This flange joins a robot joint's gear to the neighbouring link. Heights are from the seam with that link, positive toward the gear.

- Link: a bore 115 mm in diameter and ten M6 screws on a 132 mm circle, at ±30, 60, 90, 120 and 150°. Their heads are 10 mm across flats, with 11 mm washers, and stand on the gear side. They are already started when the parts meet. An M3 set screw at 0°, height −3.2, reaches in to a radius of 55 mm.
- Gear: its face is at +11, 110 mm in diameter, with twelve M5 screws on a 100 mm circle.
- The joint's fixed housing, 150 mm outside and 142 mm inside, begins at +11. A spanner needs 7 mm in front of it.
- A shaft bearing, 42 × 7 mm, ends at +11 and floats on a 1 mm spring washer.
- A hollow axle, 17.04 mm in diameter, is held fast at the centre.
- Torque to 390 N m; 3,000 a year.

The started screws decide the rim. Each passes a 12.5 mm keyhole, then the flange turns 9° so that a 6.6 mm slot lies under the washer. A 4 mm lip leaves exactly the 7 mm for the spanner. Ten M6 at 8 kN hold 790 N m by friction, twice the load.

The M5 heads sink 5.3 mm into the link side, clear of the link. At 6.5 kN each presses on 33 mm², or 197 MPa. I choose 7075-T6, which yields near 500 MPa, so the seats don't settle.

The flange is turned, because the fits must share one axis: the 5 mm spigot, the collar round the gear, the bearing seat and the 17 mm axle bore. The bearing seat is 8 mm deep, for bearing and washer, with 0.01 mm of radial play so that the ring can slide. A notch in the spigot takes the set screw and fixes the angle. A step at the rim gives a seat to a ring that can close the spanner gap.

The part in CadQuery (millimetres):

```python
"""Large output flange."""

import math
import cadquery as cq

JOINT_SIZES = dict(
    r=(75, 58, 45),  # barrel and port
    lip=(4, 3.5, 3),  # keyholed rim of a flange
    pilot_r=(57.5, 44.5, 32.5),
    seam_m=(6, 4, 3),
    seam_r=(66, 51, 38.5),
    seam_side=(5, 5, 4),  # seam screws on each side
    keyhole_d=(12.5, 9, 7),
    gear_z=(11, 9, 6),  # face of the circular spline
    gear_m=(5, 4, 3),
    spline_r=(55, 42.5, 30),
    output_screw_r=(50, 38.5, 27),
    output_screws=(12, 12, 8),
    journal=(30, 25, 17),  # motor shaft
    axle_seat=(17, 15, 10),
)
CLEARANCE = {2: 2.4, 2.5: 2.9, 3: 3.4, 4: 4.5, 5: 5.5, 6: 6.6}
CAP_HEAD = {2: (3.8, 1.5), 2.5: (4.5, 2), 3: (5.5, 2.5), 4: (7, 3), 5: (8.5, 4), 6: (10, 5), 8: (13, 6)}  # ISO 4762: head, key
BEARING = {10: (19, 5, 12.9), 15: (24, 5, 17.9), 17: (26, 5, 19.9), 25: (37, 7, 28.8), 30: (42, 7, 33.8)}  # outside, width, inner ring
SLIP = 0.025
FLOATING = 0.01  # a ring that slides in its seat (H7) or on it (g6)
PILOT_PLAY = 0.07
LEAD_IN = 0.5
EDGE = 0.3
PILOT = 5  # depth of a seam's spigot
KEYHOLE_TWIST = 9  # degrees
ALIGN_BITE = 2.5
NOTCH_WIDE = 3.1
RING_STEP, RING_SEAT = 1.5, 1  # depth and width of the steps that carry the rings
WAVE_HIGH = 1


class Size:
    """One column of JOINT_SIZES, and the angles that follow from it."""

    def __init__(self, column):
        for key, values in JOINT_SIZES.items():
            setattr(self, key, values[column])
        self.seam_angles = [side * 180 * k / (self.seam_side + 1) for side in (1, -1) for k in range(1, self.seam_side + 1)]


LARGE = Size(0)


def polar(radius, degrees):
    return radius * math.cos(math.radians(degrees)), radius * math.sin(math.radians(degrees))


def half_section(*corners):
    """Corners (r, z), or (r, z, chamfer), of a piece that is revolved about z."""
    points = []
    for i, corner in enumerate(corners):
        here = cq.Vector(*corner[:2])
        if len(corner) == 2:
            points.append(here)
            continue
        for neighbour in (corners[i - 1], corners[(i + 1) % len(corners)]):
            way = (cq.Vector(*neighbour[:2]) - here).normalized()
            points.append(here + way * corner[2])
    return cq.Workplane("XZ").polyline(points).close()


def seam_keyholes(body, s):
    """The flanged side of a seam: keyholes through the lip, and the notch that the alignment screw enters."""
    half = CLEARANCE[s.seam_m] / 2
    inner, outer = s.seam_r - half, s.seam_r + half
    keyhole = (
        cq.Workplane("XY")
        .moveTo(inner, 0)
        .threePointArc((s.seam_r, -half), (outer, 0))
        .threePointArc(polar(outer, KEYHOLE_TWIST / 2), polar(outer, KEYHOLE_TWIST))
        .lineTo(*polar(inner, KEYHOLE_TWIST))
        .threePointArc(polar(inner, KEYHOLE_TWIST / 2), (inner, 0))
        .close()
        .extrude(s.lip)
        .moveTo(*polar(s.seam_r, KEYHOLE_TWIST))
        .circle(s.keyhole_d / 2)
        .extrude(s.lip)
    )
    for a in s.seam_angles:
        body = body.cut(keyhole.rotate((0, 0, 0), (0, 0, 1), a))
    notch = (
        cq.Workplane("XY", origin=(s.pilot_r, 0, -PILOT))
        .slot2D(2 * ALIGN_BITE + NOTCH_WIDE, NOTCH_WIDE)
        .extrude(PILOT - 1)
    )
    return body.cut(notch)


def spigot_corners(s):
    return (s.pilot_r - PILOT_PLAY, -PILOT, LEAD_IN), (s.pilot_r - PILOT_PLAY, 0)


def wave_z(s):
    """Floor of the front bearing's seat. That bearing floats on a wave washer; the rear one holds the shaft both ways."""
    return s.gear_z - BEARING[s.journal][1] - WAVE_HIGH


s = LARGE

outside, floor, collar = BEARING[s.journal][0] / 2 + FLOATING, wave_z(s), s.gear_z + 2
flange = half_section(
    (s.axle_seat / 2, -PILOT, EDGE), *spigot_corners(s), (s.r, 0, EDGE), (s.r, s.lip - RING_SEAT), (s.r - RING_STEP, s.lip - RING_SEAT),
    (s.r - RING_STEP, s.lip), (s.pilot_r, s.lip), (s.pilot_r, collar, EDGE), (s.spline_r + SLIP, collar, LEAD_IN), (s.spline_r + SLIP, s.gear_z),
    (outside, s.gear_z, LEAD_IN), (outside, floor), (s.axle_seat / 2, floor, LEAD_IN),
).revolve(360, (0, 0, 0), (0, 1, 0))
flange = seam_keyholes(flange, s)
flange = (
    flange.faces("<Z")
    .workplane(origin=(0, 0, 0))
    .polarArray(s.output_screw_r, 180 / s.output_screws, 360, s.output_screws)
    .cboreHole(CLEARANCE[s.gear_m], CAP_HEAD[s.gear_m][0] + 0.5, s.gear_m + EDGE)
)

result = flange
```
